We need 20,000 rear end plates a year for an 80 mm square servo motor; each holds the small shaft bearing and carries the encoder. Measured inward from the housing's rear face, a 32 x 10 mm bearing lies from 5.5 to 15.5 mm and must slide, with an O-ring of 1.5 mm cord round its middle; its spring and spacer need a floor at 2.5 mm. The housing has a 74.9 mm bore and eight M4 threads on an 84 mm circle, 31° and 59° from each axis. Its corners are fluted, 14 mm in from each side, to clear the motor's mounting bolts, and the plate must leave them as free. The winding ends 10 mm in, with a 41.8 mm bore, and the rotor 19 mm in. On a plane 3.5 mm outside sit the encoder, with a 15 mm pilot and three M2.5 screws at 13.2 mm radius, and its cover, with four M2.5 screws at 21.6 mm radius, in 4.4 mm spigots that reach 0.8 mm in, and a 2.1 mm locating pin. Seen from outside and counted anticlockwise from the right, the encoder's screws stand at 90°, 210° and 330°, and the cover's at 58°, 148°, 238° and 328°. The pin, which lets the cover seat one way up only, stands 8.2 mm right of the shaft's line and 23 mm above it, and reaches 1.5 mm in. The bearing brings 131 N across and 100 N rearward.

The loads are small, so the plate can be as thin as the 3.5 mm between the housing and the encoder. The bearing needs depth, though, so a boss of 39 mm reaches 16.5 mm inward, inside the winding's bore and short of the rotor. A die casting in A380 gives plate and boss in one shot, and turning finishes the seats.

The bearing's seat is 32.02 mm so that the ring can slide. A groove 1.2 mm deep squeezes the O-ring by about 0.3 mm and leaves 2.4 mm of wall behind it. The encoder's three screws thread into the 6 mm of metal behind the bearing. The cover's screws fall outside that, where the plate is too thin for a thread that ends 6 mm deep, so each gets a cast boss of 7 mm. The spigot's seat takes the first 0.8 mm, which leaves 5.2 mm of thread. Four ribs tie the bearing's boss to the spigot, which is 74.85 mm across and centres the bracket in the housing. There are eight holes for M4 screws.

CAD program (build123d, mm):

```python
"""Rear bracket. z = 0 is the housing's rear face and z runs outward, so what lies in the motor has a negative z.

BODY_LEN, REAR_SEAT_END and the names that end in _Z count from the motor's mounting face, at its front.
"""

from math import cos, radians, sin, tan
from build123d import *

FRAME = 80
FLUTE_AT, FLUTE_R, LOBE_R = 26, 7, 3.5  # corner flutes that clear the mounting bolts
BODY_LEN = 123
TIE_PCD, TIE_ANGLE = 84, 31
FRONT_TIES = [TIE_ANGLE + 90 * k for k in range(4)]
LOBES = FRONT_TIES + [90 - a for a in FRONT_TIES]
TIE_CLEAR = 4.5
LEAD_IN = 0.5
SPIGOT_H, SPIGOT_PLAY = 3, 0.05
CAST_DRAFT, CORE_DRAFT, CAST_R = 1.5, 3, 1.5
RIB_W = 2.5
REAR_BEARING, REAR_BEARING_Z = (12, 32, 10, 18.4), 104  # 6201-2RS, sliding
SEAT_FIT = 0.02
WAVE_FITTED = 1.5
SPACER_T = 1.5
O_GROOVE_H = 1.2
O_GROOVE_W = 2
O_RING_Z = REAR_BEARING_Z + REAR_BEARING[2] / 2
WAVE_Z = REAR_BEARING_Z + REAR_BEARING[2]
REAR_SEAT_END = WAVE_Z + WAVE_FITTED + SPACER_T
BRACKET_T = 3.5
BRACKET_Z = BODY_LEN - BRACKET_T
REAR_BOSS_D, REAR_BOSS_H, REAR_SPIGOT_ID = 39, 16.5, 70
LUG_BOSS_D, LUG_BOSS_H = 7, 6
STATOR_OD = 75
SHRINK = 0.1
REAR_BORE = STATOR_OD - SHRINK
BASE_PILOT_D = 15
BASE_SCREW_R, BASE_SCREWS = 13.2, (90, 210, 330)
COVER_SCREW_R, COVER_SCREWS = 21.6, (58, 148, 238, 328)
SMALL_D = 2.5
COVER_DEPTH = 6
COVER_SINK_D = 4.6
COVER_SINK = 0.8
COVER_KEY_AT = (8.2, 23)
COVER_KEY_H = 1.5
COVER_KEY_HOLE = 2.5
PITCH = {2.5: 0.45, 3: 0.5, 4: 0.7, 5: 0.8}
DOWN = (Align.CENTER, Align.CENTER, Align.MAX)


def polar(radius, angle):
    return radius * cos(radians(angle)), radius * sin(radians(angle))


def lean(height, angle):
    return height * tan(radians(angle))


def rounded_outline(points, plane=Plane.XY):
    """A face through (u, v) or (u, v, corner radius)."""
    with BuildSketch() as outline:
        Polygon(*[p[:2] for p in points], align=None)
        for u, v, radius in (p for p in points if len(p) == 3):
            fillet(outline.vertices().sort_by_distance((u, v, 0))[0], radius)
    return plane * outline.sketch


def half_section(points):
    """A face through (radius, z), to revolve about z."""
    return rounded_outline(points, Plane.XZ)


def fluted_corners(width, flute_at, flute_r, lobe_r, inset=0):
    """The corners of a square with a flute at each corner."""
    side, flute = width / 2 - inset, flute_at - inset
    quarter = [(side, flute, lobe_r), (flute, flute, flute_r), (flute, side, lobe_r)]
    return [(x * c - y * s, x * s + y * c, r) for c, s in ((1, 0), (0, 1), (-1, 0), (0, -1)) for x, y, r in quarter]


BODY = (FRAME, FLUTE_AT, FLUTE_R, LOBE_R)


def tapped_hole(d, depth):
    """The room of a blind thread that goes down from z = 0, with the tap drill's hole under it."""
    core, drilled = (d - PITCH[d]) / 2, depth + 2 * PITCH[d]
    with BuildPart() as hole:
        revolve(half_section([(0, 0), (d / 2, 0), (d / 2, -depth), (core, -depth), (core, -drilled), (0, -drilled - lean(core, 31))]), Axis.Z)
    return hole.part


spigot, boss, seat = (REAR_BORE - SPIGOT_PLAY) / 2, REAR_BOSS_D / 2, (REAR_BEARING[1] + SEAT_FIT) / 2
floor, inner = REAR_SEAT_END - BRACKET_Z, REAR_SPIGOT_ID / 2
with BuildPart() as bracket:
    loft([rounded_outline(fluted_corners(*BODY, lean(z, CAST_DRAFT)), Plane.XY.offset(z)) for z in (0, BRACKET_T)], ruled=True)
    # bearing boss and spigot
    revolve(half_section([(0, 1), (0, -REAR_BOSS_H), (boss, -REAR_BOSS_H), (boss + lean(REAR_BOSS_H, CAST_DRAFT), 0, CAST_R),
                          (inner - lean(SPIGOT_H, 2 * CORE_DRAFT), 0, 1), (inner, -SPIGOT_H), (spigot - LEAD_IN, -SPIGOT_H), (spigot, LEAD_IN - SPIGOT_H), (spigot, 1)]), Axis.Z)
    # ribs, and bosses for the cover's screws
    with BuildSketch(Plane.XY.offset(0.5)):
        with PolarLocations((boss + inner) / 2, len(COVER_SCREWS), COVER_SCREWS[0]):
            Rectangle(inner - boss + 2, RIB_W + 0.4)
    extrude(amount=-SPIGOT_H, taper=CORE_DRAFT)
    with Locations(*[(*polar(COVER_SCREW_R, a), 0.5) for a in COVER_SCREWS]):
        Cone(LUG_BOSS_D / 2, LUG_BOSS_D / 2 + lean(LUG_BOSS_H, CORE_DRAFT), LUG_BOSS_H + 0.5, align=DOWN)
    # the bearing's seat and the encoder's register
    register = BASE_PILOT_D / 2
    revolve(half_section([(0, -REAR_BOSS_H), (seat + LEAD_IN, -REAR_BOSS_H), (seat, LEAD_IN - REAR_BOSS_H), (seat, floor), (register, floor),
                          (register, BRACKET_T - LEAD_IN), (register + LEAD_IN, BRACKET_T), (0, BRACKET_T)]), Axis.Z, mode=Mode.SUBTRACT)
    with Locations((0, 0, O_RING_Z - BRACKET_Z)):
        Cylinder(seat + O_GROOVE_H, O_GROOVE_W, mode=Mode.SUBTRACT)
    with Locations(*[(*polar(TIE_PCD / 2, a), BRACKET_T) for a in LOBES]):
        CounterSinkHole(TIE_CLEAR / 2, TIE_CLEAR / 2 + 0.2, counter_sink_angle=90)
    with Locations(*[polar(BASE_SCREW_R, a) for a in BASE_SCREWS]):
        Hole(SMALL_D / 2)
    # the cover's threads, the seats of its spigots and the hole for its key
    with Locations(*[(*polar(COVER_SCREW_R, a), BRACKET_T) for a in COVER_SCREWS]):
        add(tapped_hole(SMALL_D, COVER_DEPTH), mode=Mode.SUBTRACT)
        Cylinder(COVER_SINK_D / 2, COVER_SINK, align=DOWN, mode=Mode.SUBTRACT)
    with Locations((*COVER_KEY_AT, BRACKET_T)):
        Cylinder(COVER_KEY_HOLE / 2, COVER_KEY_H + LEAD_IN, align=DOWN, mode=Mode.SUBTRACT)

result = bracket.part
```
